In a drumming module, a solenoid sits in a plastic frame that is screwed to a painted aluminium rail. The solenoid makes 7 W, and the plastic would trap it. This part carries the heat from solenoid to rail. Datum: middle of the frame's lower edge, on its back face.

- The frame's back is 62 × 85 mm, with 3.4 mm slots at 25 mm either side, 73 mm between end centres. The module slides on two M3 screws through them, and the part lies between frame and rail. The rail is 60 mm high; it starts 14 mm up in one of the three modules, and 43 and 47 mm up in the others.
- The solenoid's flat side stands 13 mm left of centre, with M3 threads 14.2 and 32.2 mm up and 13 mm off the frame's back.
- These threads are 2 mm deep, and the winding lies 0.5 mm behind them. M3 × 4 screws are used.
- The frame's back is open there, and between solenoid and wall a gap 2.2 mm wide runs from 7.5 to 39.5 mm up and 19.5 mm out from the back, where it widens by 2 mm.
- Air should reach the coil's back.
- 150 a year.

Heat has to turn a corner, from the solenoid's side into the flat rail. One piece of 2 mm 5052 aluminium, laser cut and bent once, does that without a joint.

The base copies the frame's outline and slots, so the module still slides. A tab 31 mm wide rises 19 mm to lie against the solenoid. Where the rail lies behind the tab, 7 W over some 17 mm of path costs 7 × 17 / (0.138 × 62) = 14 K. In the other two modules the rail starts past the tab, and the heat must also squeeze between window and slot, through a neck 4.3 mm wide. Its 2 mm of length alone add 7 × 2 / (0.138 × 8.6) = 12 K, and the way along the tab adds more, so these solenoids run at least 26 K above the rail. The winding's temperature is to be measured there before a batch is made: the coil's thermal cut-out opens at 100 °C. 1 mm sheet would double these losses. Two millimetres also suits the M3 × 4 screws: they fill the solenoid's thread and stop short of the winding.

The tab is bent to a 2 mm inner radius, which 5052 takes well. It stands in a 35 mm window that leaves 2 mm free on each side of the bend and opens the plate behind the coil to the air, wherever the rail does not cover it. The tab's top corners are rounded, and the plate is tumbled and powder coated. The tab's face toward the solenoid is masked: 0.08 mm of powder on its 31 × 16 mm of contact would cost 7 × 0.08 / (0.0002 × 496) = 6 K. The base's side toward the rail is masked too: behind the tab, heat first meets the rail on a strip of 4.3 × 25 mm between window and slot, where powder would cost up to 7 × 0.08 / (0.0002 × 108) = 26 K. The rail's own paint stands in the same way, so the winding is to be measured on a painted rail.

The part in build123d (millimetres):

```python
"""Heat plate. Its side toward the rail at z = 0."""

from build123d import *

M3_CLEAR = 3.4
FRAME_W = 62
FRAME_L = 85
FRAME_T = 3
SLOT_X = 25
SLOT_END = 6
SOL_W = 26
SOL_Z = 5.2
SOL_OUT = FRAME_T + 10
SOL_SCREWS = (9, 27)  # from the rear end, both on the side toward -x
HEAT_T, TAB_R, TAB_H, TAB_ZS, TAB_GAP, VENT_X = 2, 2, 19, (8, 39), 2, 9
TAB_X = -SOL_W / 2 - HEAT_T  # the tab's outer face
X = Vector(1, 0, 0)
CUT = Mode.SUBTRACT
UP = (Align.CENTER, Align.CENTER, Align.MIN)


def boss(d, start, way, length, mode=Mode.ADD):
    """A cylinder from a point along a direction."""
    with Locations(Plane(origin=start, z_dir=way)):
        Cylinder(d / 2, length, align=UP, mode=mode)


def hole(d, start, way, length):
    boss(d, start, way, length, CUT)


def heat_blank(tab_end):
    """The heat plate's outline, with the flat part of its tab reaching to that x; y runs along the frame."""
    root, middle, width = TAB_X - TAB_R, sum(TAB_ZS) / 2, TAB_ZS[1] - TAB_ZS[0]
    with BuildSketch(mode=Mode.PRIVATE) as blank:
        with Locations((0, FRAME_L / 2)):
            RectangleRounded(FRAME_W, FRAME_L, 1.5)
            with GridLocations(2 * SLOT_X, 0, 2, 1):
                SlotCenterToCenter(FRAME_L - 2 * SLOT_END, M3_CLEAR, rotation=90, mode=CUT)
        with Locations((root - TAB_GAP, middle)):
            RectangleRounded(VENT_X - root + TAB_GAP, width + 2 * TAB_GAP, 0.8, align=(Align.MIN, Align.CENTER), mode=CUT)
            Rectangle(tab_end - root + TAB_GAP, width, align=(Align.MIN, Align.CENTER))
        fillet(blank.vertices().filter_by(lambda c: abs(c.X - root + TAB_GAP) < 0.01 and abs(abs(c.Y - middle) - width / 2) < 0.01), 0.8)
    return blank.sketch


root, top = TAB_X - TAB_R, HEAT_T + TAB_H
with BuildPart() as plate:
    extrude(heat_blank(root), amount=HEAT_T)
    with BuildSketch(Plane.XZ.offset(-TAB_ZS[1])):
        with Locations((root, HEAT_T + TAB_R)):
            Circle(TAB_R + HEAT_T)
            Circle(TAB_R, mode=CUT)
            Rectangle(TAB_H, TAB_H, align=(Align.MIN, Align.MAX), mode=Mode.INTERSECT)
        with Locations((TAB_X, HEAT_T + TAB_R)):
            Rectangle(HEAT_T, TAB_H - TAB_R, align=Align.MIN)
    extrude(amount=TAB_ZS[1] - TAB_ZS[0])
    fillet(plate.edges().filter_by(Axis.X).filter_by_position(Axis.Z, top - 0.1, top + 0.1), TAB_R)
    for y in SOL_SCREWS:
        hole(M3_CLEAR, (TAB_X, SOL_Z + y, HEAT_T + SOL_OUT), X, HEAT_T)

result = plate.part
```
